Inside a robot's hips, one part ties the thin outer shells to the steel frame, at 655 mm above the floor. y runs rearward from the mast's axis.

- Frame: an upright steel flange whose front face lies at y = 36, reaching x = ±96. It has 5.2 mm holes at x = ±87, 655 mm high, with M4 screws coming from the rear.
- Shells: 3 mm thick; outside they measure about 151 mm half width, and 123 mm to the front. The front shell is never parted from this part, but both come off the frame together for work on the wheels. The back shell is removable, by M4 screws from the sides at y = 22.
- A strip 20 mm wide and 2 mm thick runs upright behind each side seam, at y = 0, and must pass.
- Load: a shove of 80 N on the hip.
- 150 a year; never seen.

Between a flange that ends at 96 mm and a skin at 151 mm there is a gap to bridge, along a curve. I make a horseshoe, 16 mm high, that follows the inside of the front shell with 0.2 mm left for glue. The shell is bonded all along it, so its shape is held as well as its place.

Around the front the band is about 9 mm deep. At its ends it thickens into lugs that reach in to x = 79, in front of the flange, and take the frame's screws. A lug is 22 x 16 mm; 80 N at 60 mm from the screw bends it with 4.8 N m, under 6 MPa even across the insert's hole. Inserts for M4 go into 5 mm holes, two from the rear for the frame and two from the sides for the back shell.

A shallow notch at each side lets the seam's strip pass under the shells. The double curve suits sintered PA12, left bare for the glue.

The model, in CadQuery:

```python
"""Hip rib."""

import math
import cadquery as cq

BODY_ROWS = ((405, 120, 120, 120, 2), (470, 120, 119, 120, 2), (540, 124, 117, 120, 2), (610, 137, 120, 124, 2.1),
             (680, 158, 125, 130, 2.2), (745, 165, 125, 131, 2.2), (810, 155, 117, 121, 2.2), (876, 131, 103, 104, 2.2),
             (940, 120, 96, 95, 2.2), (1020, 126, 100, 96, 2.3), (1100, 139, 110, 100, 2.4), (1165, 151, 112, 100, 2.5),
             (1215, 163, 104, 94, 2.6), (1250, 164, 92, 85, 2.6), (1276, 152, 77, 73, 2.5), (1289, 123, 61, 59, 2.3),
             (1296, 75, 44, 43, 2.1), (1299, 28, 24, 24, 2))
WALL = 3
BED, LAP, LAP_T = 0.2, 10, 2  # glue under ribs and strips, onto which the shells spring; a strip's reach to each side of its seam, and its thickness
RIB_Z = 655
RIB_Y, RIB_SCREW_X, RIB_DEEP, RIB_HIGH = 36, 87, 12, 16
SIDE_SCREW_Y = 22


def sind(angle):
    return math.sin(math.radians(angle))


def cosd(angle):
    return math.cos(math.radians(angle))


def batten(rows):
    """A fair curve (natural cubic spline) through the rows: gives the row at any share of its length."""
    steps = [math.dist(a[:3], b[:3]) for a, b in zip(rows, rows[1:])]
    run = [0]
    for step in steps:
        run.append(run[-1] + step)
    bows = [[0] * len(rows[0]) for _ in rows]
    for _ in range(30):
        for k in range(1, len(rows) - 1):
            g, h = steps[k - 1], steps[k]
            bows[k] = [(6 * ((c - b) / h - (b - a) / g) - g * p - h * q) / (2 * (g + h)) for a, b, c, p, q in zip(*rows[k - 1:k + 2], bows[k - 1], bows[k + 1])]

    def row(share):
        k = min(max(sum(r <= share * run[-1] for r in run) - 1, 0), len(steps) - 1)
        t = (share * run[-1] - run[k]) / steps[k]
        return [(1 - t) * a + t * b - t * (1 - t) * steps[k] ** 2 * ((2 - t) * p + (1 + t) * q) / 6 for a, b, p, q in zip(rows[k], rows[k + 1], bows[k], bows[k + 1])]
    return row


body_row = batten(BODY_ROWS)


def oval(turn, fullness):
    r = (abs(cosd(turn)) ** fullness + abs(sind(turn)) ** fullness) ** (-1 / fullness)
    return r * cosd(turn), r * sind(turn)


def body_form(share, turn):
    z, half, front, back, fullness = body_row(share)
    u, v = oval(turn + 45, fullness)
    return cq.Vector(half * u, v * (back if v > 0 else front), z)


def leg_form(share, turn):
    return body_form(0.42 * share, turn)


SECTIONS = {leg_form: (11, 24)}


def skin(form, inset=0):
    """The solid lofted through a form's sections; with an inset, the room that lies so far under its surface."""
    count, around = SECTIONS[form]
    sections = []
    for i in range(count):
        s, points = i / (count - 1), []
        for t in (360 * j / around for j in range(around)):
            out = (form(s, t + 0.1) - form(s, t - 0.1)).cross(form(s + 0.001, t) - form(s - 0.001, t)).normalized()
            points.append(form(s, t) - out * inset)
        if i in (0, count - 1):  # the ends stay flat
            way = (form(s, 120) - form(s, 0)).cross(form(s, 240) - form(s, 0)).normalized()
            level = sum(p.dot(way) for p in points) / around
            points = [p + way * (level - p.dot(way)) for p in points]
        edge = cq.Edge.makeSpline(points, periodic=True, parameters=list(range(around + 1)))
        sections.append(cq.Wire.assembleEdges([edge]))
    return cq.Workplane(obj=cq.Solid.makeLoft(sections))


def spot(body, start, way):
    """The place, z outward, where a ray from inside leaves the skin."""
    start, way = cq.Vector(start), cq.Vector(way)
    ray = cq.Edge.makeLine(start, start + way * 400).intersect(body)
    point = max((v.Center() for v in ray.Vertices()), key=lambda p: p.dot(way))
    normal = max(body.Faces(), key=lambda f: f.Area()).normalAt(point)
    return cq.Plane(origin=point, xDir=cq.Vector(0, 0, 1).cross(normal), normal=normal)


def slab(x=(-400, 400), y=(-400, 400), z=(0, 1600)):
    size = (abs(x[1] - x[0]), abs(y[1] - y[0]), abs(z[1] - z[0]))
    return cq.Workplane().box(*size, centered=False).translate((min(x), min(y), min(z)))


form, z = leg_form, RIB_Z
around = (z - RIB_HIGH, z + RIB_HIGH)

room = slab(z=around)
for side in (1, -1):
    lug = slab(x=(side * (RIB_SCREW_X - 8), side * 200), y=(RIB_Y - 22, RIB_Y))
    room = room.cut(lug)

piece = (
    slab(y=(-200, RIB_Y), z=(z - RIB_HIGH / 2, z + RIB_HIGH / 2))
    .intersect(skin(form, WALL + BED))
    .cut(skin(form, RIB_DEEP).intersect(room))
    .cut(slab(y=(-LAP - BED, LAP + BED), z=around).cut(skin(form, WALL + 2 * BED + LAP_T)))
)

rear_screws = (
    cq.Workplane("XZ", origin=(0, RIB_Y, z))
    .pushPoints([(RIB_SCREW_X, 0), (-RIB_SCREW_X, 0)])
    .circle(5 / 2)
    .extrude(12)
)
piece = piece.cut(rear_screws)

body = skin(form).val()
for side in (1, -1):
    side_screw = cq.Workplane(spot(body, (0, SIDE_SCREW_Y, z), (side, 0, 0))).circle(5 / 2).extrude(-12)
    piece = piece.cut(side_screw)

result = piece
```
